Inside a sealed drive, this piece fixes a 25 mm gear motor to the front cap. Datum is the motor's face, distances forward. The motor has two M3 holes 17 mm apart and a boss 7 mm across, 2.5 mm high. The cap's end face is at 4 mm; its chamber is 25 mm across and ends at 23 mm on a bearing, 19 mm outside, whose outer ring must not creep back. The cap's wall may be cross-drilled. The housing round all this has a 32 mm bore. A hub, 14 mm across, turns from 5 to 19 mm. A magnet in its rim at 15.5 mm swings 45° either side of the top. Two reed switches, 2.6 x 2.6 x 14 mm, must stand 10° beyond the ends of that swing, with the magnet passing their front halves, and be adjustable lengthwise before fixing. Their leads run back past the motor. Stall torque is 0.7 N m. It stays dry. 10 a year.

The switches want odd slots in a small dry piece, which suits a PETG print. A 4 mm disc, 31.5 mm across, lies between motor and cap. Two countersunk M3 screws hold the motor, and a 7.2 mm hole clears its boss.

From the disc two ribs, each spanning 120°, reach into the chamber. They are 24.8 mm outside and 16 mm inside, so the hub has 1 mm all round. They end at 22.7 mm, 0.3 mm short of the bearing, and their ends overlap its outer ring and keep it in.

The upper rib has rebates at 55° either side of the top for the reeds. They are open outward and run the full length, through the disc too, so a reed can slide before it is glued and its leads pass to the rear.

Two 3 mm pins through the cap enter pockets in the ribs at 7.5 mm. At about 11 mm radius, 0.7 N m puts 32 N on each.

CAD program (FreeCAD, mm):

```python
"""Motor mount. The motor lies on z = 0; z points forward and x to the top. Two ribs enter the front cap and back the bearing; the upper one carries the reed switches in rebates, along which they are set before gluing."""

import FreeCAD as App
import Part
from FreeCAD import Vector

GLUE_GAP = 0.1
VALVE_TURN = 90
M3_CLEAR = 3.4
HOUSING_X = -65
FRONT_FLANGE = 17
FRONT_SPIGOT = 18
BEARING_W = 6
BEARING_AT = 10
CHAMBER_D = 25
MOTOR_PCD = 17
MOTOR_BOSS = (7, 2.5)
MOUNT_D, MOUNT_T, MOUNT_BORE, MOUNT_SPAN, MOUNT_PIN_AT, MOUNT_PIN_FLOOR = 31.5, 4, 16, 120, 7.5, 9.8
MOUNT_PIN = (3, 6)
PRINT_PLAY = 0.3
REED = (2.6, 14)
REED_AT = 10.9
REED_LEAD = 10  # each reed stands so many degrees past its stop, and is set to open 5 degrees before it; the braked motor runs on 4
FRONT_X = HOUSING_X - FRONT_FLANGE
MOTOR_X = HOUSING_X + FRONT_SPIGOT + MOUNT_T
MOUNT_L = MOTOR_X - (FRONT_X + BEARING_AT + BEARING_W) - PRINT_PLAY
O = Vector(0, 0, 0)
X = Vector(1, 0, 0)
Z = Vector(0, 0, 1)

REED_ANGLES = (VALVE_TURN / 2 + REED_LEAD, -VALVE_TURN / 2 - REED_LEAD)  # shut, open

side = REED[0] + 2 * GLUE_GAP

# Flange and ribs
rib_l = MOUNT_L - MOUNT_T
rib = Part.makeCylinder(CHAMBER_D / 2 - 0.1, rib_l, Z * MOUNT_T, Z, MOUNT_SPAN)
rib = rib.cut(Part.makeCylinder(MOUNT_BORE / 2, rib_l, Z * MOUNT_T))
ribs = [rib.rotated(O, Z, a - MOUNT_SPAN / 2) for a in (0, 180)]
mount = Part.makeCylinder(MOUNT_D / 2, MOUNT_T).multiFuse(ribs).removeSplitter()

# Motor boss
mount = mount.cut(Part.makeCylinder(MOTOR_BOSS[0] / 2 + 0.1, MOUNT_T))

# Countersunk motor screws
sink = 3.4 - M3_CLEAR / 2
for y in (MOTOR_PCD / 2, -MOTOR_PCD / 2):
    mount = mount.cut(Part.makeCylinder(M3_CLEAR / 2, MOUNT_T, Vector(0, y, 0)))
    mount = mount.cut(Part.makeCone(M3_CLEAR / 2, 3.4, sink, Vector(0, y, MOUNT_T - sink)))

# Reed rebates
for a in REED_ANGLES:
    rebate = Part.makeBox(MOUNT_D, side, MOUNT_L, Vector(REED_AT - REED[0] / 2, -side / 2, 0))
    mount = mount.cut(rebate.rotated(O, Z, a))

# Pin holes
for w in (X, -X):
    mount = mount.cut(Part.makeCylinder((MOUNT_PIN[0] + PRINT_PLAY) / 2, MOUNT_D, w * MOUNT_PIN_FLOOR + Z * MOUNT_PIN_AT, w))

result = mount.removeSplitter()
Part.show(result)
```
